Between a robot's base reducer and its turret sits a housing that carries the turret, holds the motor and keeps the gears in grease. Heights are from the reducer's seat. The reducer's Ø182 body enters by 12 mm and is held by eight M8 screws on a 204 mm circle. A Ø114 wheel runs on the axis from 23 to 35 mm. The turret's face is at 12 mm, with a Ø232 bore and eight M8 threads on a 256 mm circle. The motor's face is at 50 mm, 70.5 mm off the axis; it has a Ø70 × 2.5 pilot, four M5 screws on a 90 mm circle and a Ø33 pinion. A Ø45 cable tube, fixed to the base, stands still in the centre while the housing turns round it. A Ø28 stop pin hangs from the turret at radius 151 mm. The turret's earth lug is held on the housing's top face, beside the motor, by an M5 screw. The joint sees 1,500 N m of tilt and 735 N m of torque. Quantity: 800 a year.

Stiffness under tilt, grease tightness and a cup shape point to cast iron. It is sand cast over one core, then turned on both sides so that reducer and turret share an axis.

Tilt pulls on a reducer screw with 4 × 1,500 / (8 × 0.204) = 3.7 kN, which an M8 in a 17 mm deep thread carries easily. The flange is 12 mm thick and Ø272. A larger rim would soon meet the stop pin, which hangs 1 mm away.

Inside, the Ø182 bore ends in a roof at 38 mm, 3 mm over the wheel. The roof is 12 mm thick, so the motor's M5 threads, 7.2 mm deep, stay blind and cannot leak.

The motor's Ø70 seat is 4 mm deep. Its pilot fills 2.5, and the remaining 1.5 squeezes a 2 mm O-ring. A Ø35 hole below it lets the pinion through. A Ø62 seat in the centre takes the lip seal on the cable tube. An M6 thread through the roof admits grease. The earth lug's M5 thread is blind, 9 mm deep, and stands over the solid wall outside the bore.

The part in build123d (millimetres):

```python
"""Gear case. z = 0 is the underside of the robot's base, and the reducer's seat lies at z = 150."""

import math
from typing import NamedTuple
from build123d import *

FRONT = (1, 0, 0)
LEFT = (0, 1, 0)
UP = (0, 0, 1)
DOWN = (0, 0, -1)
UNDER = (Align.CENTER, Align.CENTER, Align.MAX)
FIT = 0.03  # a pilot is this much under its bore
WIDE_FIT = 0.12  # the same, from 100 across
LEAD = 0.5  # lead-in chamfer
POINT, JIG_POINT = 140, 118  # carbide drills, and the drill press's
PITCH = {3: 0.5, 4: 0.7, 5: 0.8, 6: 1, 8: 1.25, 10: 1.5, 12: 1.75, 16: 2, 20: 2.5}
TAP_DRILL = {3: 2.5, 4: 3.3, 5: 4.2, 6: 5, 8: 6.8, 10: 8.5, 12: 10.2}
CLEAR = {3: 3.4, 4: 4.5, 5: 5.5, 6: 6.6, 8: 9, 10: 11, 16: 18, 20: 22}


def facing(at, way):
    """The plane through at whose z looks that way."""
    return Plane(at, x_dir=LEFT if abs(way[0]) == 1 else FRONT, z_dir=way)


def level(z, way=UP):
    return facing((0, 0, z), way)


def moved(plane, u=0, v=0, w=0, turn=0):
    """The plane shifted along its own axes, then turned about its z."""
    return Plane(plane.location * Pos(u, v, w) * Rot(0, 0, turn))


def polar(r, angle):
    return r * math.cos(math.radians(angle)), r * math.sin(math.radians(angle))


def ring(count, pcd, start=0):
    return [polar(pcd / 2, start + 360 * k / count) for k in range(count)]


CENTRE = [(0, 0)]


class Bore(NamedTuple):
    """A flat-bottomed seat, H7, with its lead-in."""
    face: Plane
    d: float
    depth: float
    lead: float = LEAD

    def cut(self):
        with Locations(self.face):
            Cylinder(self.d / 2, self.depth, align=UNDER, mode=Mode.SUBTRACT)
            if self.lead:
                Cone(self.d / 2, self.d / 2 + self.lead, self.lead, align=UNDER, mode=Mode.SUBTRACT)


class Holes(NamedTuple):
    """Drilled holes. kind: plain, reamed, tapped (d is the thread) or flat (a counterbore or spot face). Blind ones end in the drill's point."""
    face: Plane
    spots: list
    d: float
    depth: float
    kind: str = "plain"
    blind: bool = False
    fine: float = 0  # the pitch, if it isn't coarse
    jig: bool = False  # made on the drill press, whose reamer goes to the hole's floor

    @property
    def pitch(self):
        return self.fine or PITCH[self.d] if self.kind == "tapped" else 0

    @property
    def drill(self):
        return TAP_DRILL[self.d] if self.pitch and not self.fine else self.d - self.fine - 0.2 * (self.kind == "reamed")

    @property
    def drilled(self):
        """Depth of the drill's full diameter."""
        return self.depth + self.blind * (0.6 * (not self.jig) if self.kind == "reamed" else 2.5 * self.pitch)

    def cut(self):
        r, core = self.d / 2, self.drill / 2
        tip = self.drilled + self.blind * core / math.tan(math.radians((JIG_POINT if self.jig else POINT) / 2))
        end = [(core, -self.depth), (core, -self.drilled)] if self.drilled > self.depth else []
        hole = turned([(0, 0), (r, 0), (r, -self.depth), *end, (0, -tip)])
        with Locations(self.face), Locations(*self.spots):
            add(hole, mode=Mode.SUBTRACT)


def tapped(face, spots, m, depth, blind=True, fine=0):
    return Holes(face, spots, m, depth, "tapped", blind, fine)


def spigot(d):
    return d - (WIDE_FIT if d >= 100 else FIT)


def machine(*features):
    for feature in features:
        feature.cut()


def outline(corners, plane=Plane.XY):
    """A face through corners (u, v) or (u, v, radius)."""
    with BuildSketch() as sketch:
        with BuildLine():
            Polyline(*[c[:2] for c in corners], close=True)
        make_face()
        for u, v, r in (c for c in corners if len(c) > 2 and c[2]):
            fillet(sketch.vertices().sort_by_distance((u, v, 0))[0], r)
    face = sketch.face()
    return plane.location * (face if face.normal_at().Z > 0 else -face)


def turned(profile, plane=Plane.XY):
    """A solid of revolution about the plane's z, through (r, z) or (r, z, radius)."""
    with BuildPart() as solid:
        revolve(outline(profile, Plane.XZ), Axis.Z)
    return plane.location * solid.part


class Steps(NamedTuple):
    """A turned piece along z: (diameter, z at which it ends) from start upward, outside and inside."""
    outside: list
    inside: list = []
    start: float = 0
    lead: float = LEAD
    nose: float = 0  # length of a 20 degree lead-in at the start, for a seal's lip

    def contour(self, inner=False):
        """(r, z) from the bottom to the top, with every outer corner chamfered and slight steps ramped."""
        steps, way, z, points = self.inside if inner else self.outside, -1 if inner else 1, self.start, []
        for k, (d, end) in enumerate(steps):
            r, c = d / 2, self.lead if d else 0
            below = not k or way * (d - steps[k - 1][0]) > 2 * c
            above = k == len(steps) - 1 or way * (d - steps[k + 1][0]) > 2 * c
            ramps = [0 <= n < len(steps) and 0 < way * (steps[n][0] - d) <= 2 * c for n in (k - 1, k + 1)]
            points += [(r - way * c, z), (r, z + c)] if below and c else [(r, z + ramps[0])]
            points += [(r, end - c), (r - way * c, end)] if above and c else [(r, end - ramps[1])]
            z = end
        if self.nose and not inner:
            r = steps[0][0] / 2
            points[:2] = [(r - self.nose * math.tan(math.radians(20)), self.start), (r, self.start + self.nose)]
        return points

    def section(self):
        bore = self.contour(True) or [(0, self.start), (0, self.outside[-1][1])]
        return outline(self.contour() + bore[::-1], Plane.XZ)


class Servo(NamedTuple):
    watts: int
    torque: float  # rated, N m; three times as much at peak
    top_rpm: int
    frame: float
    length: float  # with brake and encoder
    flange: float
    pilot: float
    pcd: float
    screw: int
    shaft: float
    shaft_l: float
    key: int  # 0: a flat for a set screw
    grams: int

    @property
    def bolts(self):
        return ring(4, self.pcd, 45)


class Reducer(NamedTuple):
    """Along z toward the output, with the flange from z = 0 to thick."""
    name: str
    ratio: float
    flange: float
    thick: float
    pcd: float
    count: int
    screw: int
    body: float
    back: float
    front: float
    out: float  # z of the output face
    hub: float
    hub_pcd: float
    hub_count: int
    hub_screw: int
    hub_thread: float
    grams: int

    @property
    def bolts(self):
        return ring(self.count, self.pcd, 180 / self.count)

    @property
    def hub_bolts(self):
        return ring(self.hub_count, self.hub_pcd)


J1_SERVO = Servo(800, 2.55, 5000, 80, 150, 10, 70, 90, 5, 14, 28, 5, 3600)
PILOT_H = 2.5
J1_GEAR = Reducer("cycloidal reducer, hollow, size 50, 32.54 to 1, 490 N m, with main bearings", 32.54, 222, 20, 204, 8, 8, 182, 12, 44, 50, 140, 112, 8, 10,
                  22, 12500)
J1_MODULE, J1_TEETH = 1.5, (20, 74)
J1_CENTRES = J1_MODULE * sum(J1_TEETH) / 2
SEAL_W = 7
FACE_CORD = 2
SQUEEZE = 0.25
FACE_GLAND = (1 - SQUEEZE) * FACE_CORD
DECK_Z = 100
J1_TUBE_D = 45
TURRET_Z = 162  # the turret's underside
CASE_Z, CASE_TOP, CASE_ROOF = DECK_Z + J1_GEAR.out, 200, 188
CASE_D, CASE_PILOT = 272, 232
CASE_BOLTS = ring(8, 256)
J1_MOTOR_ANGLE = 120
J1_MOTOR = moved(level(CASE_TOP), *polar(J1_CENTRES, J1_MOTOR_ANGLE), turn=J1_MOTOR_ANGLE)
J1_SEAL = (J1_TUBE_D, 62, SEAL_W)
GEAR_CASE = Steps([(CASE_D, TURRET_Z), (spigot(CASE_PILOT), CASE_TOP)], [(J1_GEAR.body, CASE_ROOF), (52, CASE_TOP - SEAL_W - 1), (J1_SEAL[1], CASE_TOP)],
                  CASE_Z, 1)
CASE_HOLES = [tapped(level(CASE_Z, DOWN), J1_GEAR.bolts, 8, 17), Holes(level(CASE_Z, DOWN), CASE_BOLTS, CLEAR[8], TURRET_Z - CASE_Z)]
J1_INLET, J1_MOTOR_SEAT = facing((-83, 20, CASE_TOP), UP), PILOT_H + FACE_GLAND
TURRET_EARTH = moved(level(CASE_TOP), -88, 55, turn=260)
CASE_MOTOR_SEAT = [Bore(J1_MOTOR, J1_SERVO.pilot, J1_MOTOR_SEAT), Bore(J1_MOTOR.offset(-J1_MOTOR_SEAT), 35, CASE_TOP - CASE_ROOF - J1_MOTOR_SEAT, 0),
                   tapped(J1_MOTOR, J1_SERVO.bolts, 5, 7.2), tapped(J1_INLET, CENTRE, 6, CASE_TOP - CASE_ROOF, False), tapped(TURRET_EARTH, CENTRE, 5, 9)]

with BuildPart() as case:
    revolve(GEAR_CASE.section(), Axis.Z)
    machine(*CASE_HOLES, *CASE_MOTOR_SEAT)

result = case.part
```
